Design the insulation that lines one stator slot in a 230 V servo motor. There are twelve slots, so 72,000 pieces a year.

Heights are from the shaft axis, along the middle of the nearer tooth. The slot lies between two teeth 4.5 mm wide and 30 degrees apart, and is closed outside by steel at height 27.7: two flats, each square to its tooth, that meet 28.7 from the axis in the middle of the slot. A closing strip will later fill it up to height 18.15, and its stem, 1.2 mm wide, runs on down the middle of the slot and holds the coils' cover shut. The steel is 51 mm long, with 3 mm of moulded insulation on each end that has the same slots. Live wire must keep 3 mm from the steel along any surface.

A needle winds the coils in place through the slot's mouth, which is 2.4 mm wide. It needs a lane 1.9 mm wide down the middle of the slot. The wire mustn't scrape on the steel on its way in, and once wound, the coils must be covered towards the closing strip. The winding reaches 116 C, and every tenth of a millimetre costs copper.

Thickness comes straight out of the copper, so I use 0.25 mm PPSU film, cut on a steel-rule die and creased hot over a form. The creases follow the tooth flanks and the back of the slot, so the film lies against the steel without being held.

It is 57 mm long. That carries it 3 mm past the steel at each end, inside the moulded insulation, and gives the surface distance.

The inner edges run on as two flaps. While the needle works they stand out through the mouth and guard the wire from the steel edges. Afterwards they fold across the coils' inner faces and 2.5 mm along the lane. Folded, they leave 1.4 mm between them in the 1.9 mm lane.

CAD program (CadQuery, mm):

```python
"""Slot liner. Creased film. Its flaps stand out through the slot's mouth during winding, and are then folded over the coils."""

from math import cos, radians, sin
import cadquery as cq

TEETH = 12
SHEET_T = 0.5
SHEETS = 102
STACK_L = SHEET_T * SHEETS
TOOTH_W = 4.5
TIP_BACK = 17.5
YOKE_FACE = 27.7
SLOT_R = 0.5
HALF_PITCH = 180 / TEETH
CREEPAGE = 3  # from the winding and bare live copper to earthed metal: IEC 60664-1, 230 V, category III
NEEDLE_LANE = 1.9
LINER_T = 0.25
LINER_FLAP = 2.5
WEDGE_T = 0.55
WEDGE_PLAY = 0.1
INSULATOR_T = CREEPAGE


def turned(point, angle):
    (x, y), a = point, radians(angle)
    return x * cos(a) - y * sin(a), x * sin(a) + y * cos(a)


LINER_L, LINER_BACK = STACK_L + 2 * INSULATOR_T, TIP_BACK + WEDGE_PLAY + WEDGE_T
FLAP_GAP = NEEDLE_LANE - 2 * LINER_T


def beside_slot(along, gap):
    """The point at this height along a tooth that leaves gap to its mirror image across the slot."""
    return (along - gap / 2 * sin(radians(HALF_PITCH))) / cos(radians(HALF_PITCH)), -gap / 2


def both_sides(side, *middle):
    return [*side, *middle, *[(x, -y) for x, y in side[::-1]]]


def slot_wall(back, mouth, play=0):
    """The corners round one slot, from behind one tooth tip to behind the next."""
    flank = [turned((along, TOOTH_W / 2 - play), -HALF_PITCH) for along in (back, YOKE_FACE + play)]
    return both_sides([beside_slot(back, mouth), *flank], beside_slot(YOKE_FACE + play, 0))


FLAP_END = beside_slot(LINER_BACK, FLAP_GAP)[0] + LINER_FLAP


def liner_folds(inset=0):
    wall = slot_wall(LINER_BACK + inset, FLAP_GAP + 2 * inset, -inset)
    return both_sides([(FLAP_END, wall[0][1])], *wall)


def slot_filling(inset=0):
    """The room within the liner's folds, rounded at every fold but sharp at the flaps' ends."""
    return (
        cq.Workplane("XY")
        .polyline(liner_folds(inset))
        .close()
        .extrude(LINER_L)
        .edges("|Z")
        .filter(lambda e: abs(e.Center().x - FLAP_END) > 0.01)
        .fillet(SLOT_R - inset)
    )


result = slot_filling().cut(slot_filling(LINER_T))
```
